Could you design the push handle for a drum trolley? Datum: middle of the sump's rear rim, 568 mm above the ground.

It bolts to two upright lugs whose outer faces are 231 mm either side of the datum. Their bolt axes run crosswise: one pair 27.6 mm behind the rim and 59.3 mm below it, the other 13.8 mm in front and 321 mm below. Each M8 bolt passes a steel sleeve, 12.7 mm outside and 34 mm long, centred in the handle's leg. A 2 mm washer sits between sleeve and lug.

People push with up to 250 N, hands 0.95 to 1.2 m above the ground. The brake pedals reach 67 mm behind the rim, so leave room for feet. A centred drum's nearest side is 128 mm in front of the rim. Stay within 300 mm behind the rim. Bare hands, oil and scrapes; 1,000 a year.

One bent tube gives both legs and the grip without a joint in the hand. It is steel, 25.4 x 2.5 mm. At the upper bolts, 125 N a leg x 556 mm gives about 80 MPa, with the sleeve hole taken off.

Sleeve and washer put the legs' axes 500 mm apart. The bolt positions set their lean at 9 degrees. A knee 380 mm above the rim tips the top back by 30 degrees more, which brings the grip's axis 192 mm behind the rim and 1,065 mm above the ground. That is 125 mm behind the pedals; straight legs would leave about 50.

All four bends have a 50 mm radius, about two diameters, so one die makes them. A straight grip of 400 mm remains between the corners.

Hot-dip zinc survives scrapes better than paint. For the bath the feet stay open, and a 10 mm vent sits in the back of the grip. Cross holes of 13 mm take the sleeves, which are welded in first.

The part in FreeCAD (millimetres):

```python
"""Handle. The origin is the middle of the rear wall's rim."""

from math import cos, radians, sin, tan

import FreeCAD as App
import Part
from FreeCAD import Vector

TUBE_D, TUBE_R = 25.4, 50
TUBE_WALL = 2.5
HANDLE_WIDTH, HANDLE_OFF = 500, 37  # between the legs' axes; from the sump's rim to them
HANDLE_LEAN, CRANK, CRANK_LENGTH = 9, 30, 150
KNEE = 385  # along the leg, above the rim
FOOT, HANDLE_HOLES = -350, (-325, -60)  # along the leg, below the rim; the feet stay open to drain
SLEEVE_HOLE = 13
VENT_D = 10  # in the back of the grip, for the zinc bath


def along(start, lean, length):
    """The point at a length from start, on a line that leans back from upright."""
    return start[0] - length * sin(radians(lean)), start[1] + length * cos(radians(lean))


def on_leg(length):
    """A point on the axis of a handle leg, from the rim of the rear wall."""
    return along((-HANDLE_OFF, 0), HANDLE_LEAN, length)


def bent_path(points, radius):
    """A wire through the points, with its corners rounded to the radius."""
    edges, start = [], points[0]
    for before, corner, after in zip(points, points[1:], points[2:]):
        back = (before - corner).normalize()
        onward = (after - corner).normalize()
        half = back.getAngle(onward) / 2
        setback = radius / tan(half)
        bend_start, bend_end = corner + back * setback, corner + onward * setback
        bend_middle = corner + (back + onward).normalize() * (radius / sin(half) - radius)
        edges.append(Part.LineSegment(start, bend_start).toShape())
        edges.append(Part.Arc(bend_start, bend_middle, bend_end).toShape())
        start = bend_end
    edges.append(Part.LineSegment(start, points[-1]).toShape())
    return Part.Wire(edges)


def sweep_circle(path, radius, start, direction):
    """A solid round bar along the path."""
    profile = Part.Wire(Part.makeCircle(radius, start, direction))
    return path.makePipeShell([profile], True, False, 1)


GRIP = along(on_leg(KNEE), HANDLE_LEAN + CRANK, CRANK_LENGTH)

leg = [on_leg(FOOT), on_leg(KNEE), GRIP]
points = [Vector(x, -HANDLE_WIDTH / 2, z) for x, z in leg]
points += [Vector(x, HANDLE_WIDTH / 2, z) for x, z in leg[::-1]]
path = bent_path(points, TUBE_R)

direction = points[1] - points[0]
outside = sweep_circle(path, TUBE_D / 2, points[0], direction)
bore = sweep_circle(path, TUBE_D / 2 - TUBE_WALL, points[0], direction)
handle = outside.cut(bore)

sleeve_holes = [
    Part.makeCylinder(SLEEVE_HOLE / 2, 2 * HANDLE_WIDTH, Vector(x, -HANDLE_WIDTH, z), Vector(0, 1, 0))
    for x, z in [on_leg(length) for length in HANDLE_HOLES]
]
vent = Part.makeCylinder(VENT_D / 2, TUBE_D, Vector(GRIP[0], 0, GRIP[1]), Vector(-1, 0, 0))

result = handle.cut(sleeve_holes).cut(vent)
Part.show(result)
```
